When a desktop robot arm is folded and switched off, its forearm sinks onto the upper arm; this part catches it with a force of about 9 N. It mounts on the flat front of the shoulder fork, 44.8 mm wide and reaching from 27 to 52 mm above the shoulder axis, 13 mm in front of the upper arm's centreline, where two M3 screws enter at ±10 mm, 48 mm above that axis. The folded forearm is a 40 mm wide aluminium profile whose near face lies parallel, 28 mm from the same centreline. It turns about the elbow axis, 247 mm above the shoulder axis; a 55 mm ring on the forearm, whose far edge is 80 mm from the elbow axis, then stands only 0.5 mm off the upper arm. Under power this part and the forearm must not touch, but the forearm should drop no more than 2 mm before it rests, and it must never meet a screw head. The yearly need is 200, for indoor use.

With 9 N there is no strength question; the shape only has to fill the gap to the right height. PA12 printed from powder is softer than the aluminium profile, and the solid wedge needs no tool.

The pad is 28.6 mm wide and reaches from 27 to 52 mm up the fork's face. Its crest stands 27.3 mm from the centreline, which leaves 0.7 mm to the forearm in the folded position. The forearm's ring sets that height. The crest is 211.5 mm from the elbow axis, so a drop of 0.7 mm there takes 0.7 × 80 / 211.5 = 0.26 mm at the ring, which has 0.5 mm and stays 0.2 mm clear. A crest at 26.5 mm would be too low: its drop of 1.5 mm needs 0.57 mm at the ring, which would land on the upper arm first and leave the pad 0.2 mm short of the forearm.

The crest sits low, at 35.5 mm, and the front slopes back to 17.5 mm above it, so the screws at 48 mm are in the thin part. There two slots, 7.2 mm wide and open at the top, leave a 1.5 mm floor under the screws' washers. The heads end just below the surface, 10 mm clear of the forearm.

CAD program (build123d, mm):

```python
"""Rest pad. A buffer, 0.7 under the forearm when the arm is folded."""

from build123d import *

WIDE = {2: 2.4, 3: 3.4, 4: 4.5}  # in printed pieces and across bends
FORK_D = 26
FORK_FRONT_SCREW = 48
REST_W, REST_FLOOR = 28.6, 1.5
REST_SECTION = [(-13, 27), (-26, 27), (-27.3, 35.5), (-17.5, 43.5), (-17.5, 52), (-13, 52)]  # the crest catches the forearm before its ring lands
SLOT_PITCH = 20
X = Vector(1, 0, 0)
Y = Vector(0, 1, 0)
SIDES = (-1, 1)
ON_FLOOR = (Align.CENTER, Align.CENTER, Align.MIN)
CUT = Mode.SUBTRACT


def at_y(points, y):
    return [(x, y, z) for x, z in points]


def outline(corners):
    """A face through corners (u, v) or (u, v, radius)."""
    points = [c[:2] for c in corners]
    turning = sum(a[0] * b[1] - a[1] * b[0] for a, b in zip(points, points[1:] + points[:1]))
    with BuildSketch() as s:
        Polygon(*(points if turning > 0 else points[::-1]), align=None)
        for u, v, r in (c for c in corners if len(c) > 2):
            fillet(s.vertices().sort_by_distance((u, v, 0))[0], r)
    return s.sketch


def pad(sketch, axis, a, b, mode=Mode.ADD):
    """Extrudes a sketch from a to b along X (drawn in y, z), Y (in x, z) or Z (in x, y)."""
    plane = Plane.YZ if axis is X else Plane.XZ if axis is Y else Plane.XY
    extrude(Pos(axis * min(a, b)) * (plane * sketch), amount=abs(b - a), dir=axis, mode=mode)


def holes(points, along, d, depth, point=False):
    with Locations(*[Plane(p, z_dir=along) for p in points]):
        Cylinder(d / 2, depth, align=ON_FLOOR, mode=CUT)
        if point:
            with Locations((0, 0, depth)):
                Cone(d / 2, 0, 0.3 * d, align=ON_FLOOR, mode=CUT)


FORK_FRONT_SCREWS = [(side * SLOT_PITCH / 2, FORK_FRONT_SCREW) for side in SIDES]

with BuildPart() as p:
    pad(outline(REST_SECTION), X, -REST_W / 2, REST_W / 2)
    holes(at_y(FORK_FRONT_SCREWS, -FORK_D / 2), -Y, WIDE[3], REST_FLOOR)
    with BuildSketch(Plane.XZ.offset(FORK_D / 2 + REST_FLOOR)):
        with Locations(*[(x, z + 2) for x, z in FORK_FRONT_SCREWS]):
            SlotCenterToCenter(4, 7.2, rotation=90)
    extrude(amount=15, mode=CUT)

result = p.part
```
